- Earths the metal shield of a network plug to the die-cast body round it, one on each side of the port: 1,000,000 a year.
- Datum (mm): the rear end of its groove, measuring forward; heights are above the groove's floor.
- Groove: 2.7 wide, 10.1 long, narrowing forward by 0.6 degrees a side. Its floor lies about 0.45 outside the port's wall at mid-length.
- Plug: slides in from the front, its shield about 0.6 above the floor, and stops 2.4 short of the datum.
- Plastic cheek: 2.2 wide, comes from the rear at final assembly and presses on the first 1.8. Until then the part must stay in by itself.
- Duty: 750 matings, indoors.

There is only about 0.6 mm between groove floor and plug, so the spring is a thin leaf: 301 stainless, 0.1 mm, from a progressive die and passivated.

It is a low arch. Both flanks lean at 12.5 degrees, so the plug slides up the front one easily, and can leave again without snagging. The top stands 0.85 mm above the floor, higher than the plug's shield, so every plug flattens it a little.

The rear 2.1 mm is a flat foot for the cheek to hold. Its edges carry small barbs, 2.76 mm across in the 2.7 mm groove, that keep it in place until the cheek arrives. The rest is 2.3 mm wide and runs free in the groove.

The front end is a short flat toe that rests on the floor and slides forward as the arch flattens. The spring is 9.6 mm long, which leaves nearly 0.5 mm for that.

CAD program (OpenSCAD, mm):

```openscad
// Shield spring.

$fn = 96;

GROOVE_Y = 1.35;
SHIELD_T = 0.1;
SHIELD_W = 2.3;
SHIELD_R = 1.0;
SHIELD_BARB = 0.03;
SHIELD_FOOT = 2.1;
SHIELD_RISE = 0.75;
SHIELD_ANGLE = 12.5;
SHIELD_TOE = 0.3;
eps = 0.01;

// The flat of a strip that steps aside by rise, between two bends of middle radius r.
function slant(rise, angle, r) = (rise - 2 * r * (1 - cos(angle))) / sin(angle);

// The points of a bend to the left, from start.
function arc(start, heading, bend, r) =
    let (n = ceil(abs(bend) / 360 * $fn))
    [for (k = [0:n])
        let (part = bend * k / n, chord = 2 * r * sin(abs(part) / 2), way = heading + part / 2)
        start + chord * [cos(way), sin(way)]];

// A closed side view from the origin. Steps along it are a flat, a bend in degrees to the left, and the bend's radius.
function outline(steps, i = 0, at = [0, 0], heading = 0) =
    i == len(steps) ? [] :
    let (
        flat = steps[i][0],
        bend = steps[i][1],
        r = steps[i][2],
        start = at + flat * [cos(heading), sin(heading)],
        points = r > 0 ? arc(start, heading, bend, r) : [start]
    )
    concat(i == 0 ? [at] : [], points,
        outline(steps, i + 1, points[len(points) - 1], heading + bend));

// A foot whose barbs keep it in its groove until the cheek comes, a low arch that the plug's shield presses, and a toe that slides on the groove's floor.
module shield_strip() {
    w = SHIELD_W / 2;
    barb = GROOVE_Y + SHIELD_BARB;
    third = SHIELD_FOOT / 3;
    flank = slant(SHIELD_RISE, SHIELD_ANGLE, SHIELD_R + SHIELD_T / 2);
    inner = SHIELD_R;
    outer = SHIELD_R + SHIELD_T;
    steps = [
        // underside, from foot to toe
        [SHIELD_FOOT, SHIELD_ANGLE, outer],
        [flank, -2 * SHIELD_ANGLE, inner],
        [flank, SHIELD_ANGLE, outer],
        [SHIELD_TOE, 90, 0],
        [SHIELD_T, 90, 0],
        // upper side, back to the foot
        [SHIELD_TOE, -SHIELD_ANGLE, inner],
        [flank, 2 * SHIELD_ANGLE, outer],
        [flank, -SHIELD_ANGLE, inner],
        [SHIELD_FOOT, 0, 0],
    ];
    side = outline(steps);
    length = max([for (p = side) p[0]]);

    intersection() {
        linear_extrude(2 * (barb + eps), center = true)
            polygon(side);

        // plan view: the strip's width, and the barbs at its foot
        rotate([90, 0, 0])
            linear_extrude(2 * (SHIELD_RISE + 2 * SHIELD_T), center = true)
                union() {
                    translate([-eps, -w])
                        square([length + 2 * eps, SHIELD_W]);
                    polygon([
                        [0, -w], [third / 2, -barb], [third * 1.5, -barb], [third * 2.5, -w],
                        [third * 2.5, w], [third * 1.5, barb], [third / 2, barb], [0, w],
                    ]);
                }
    }
}

shield_strip();
```
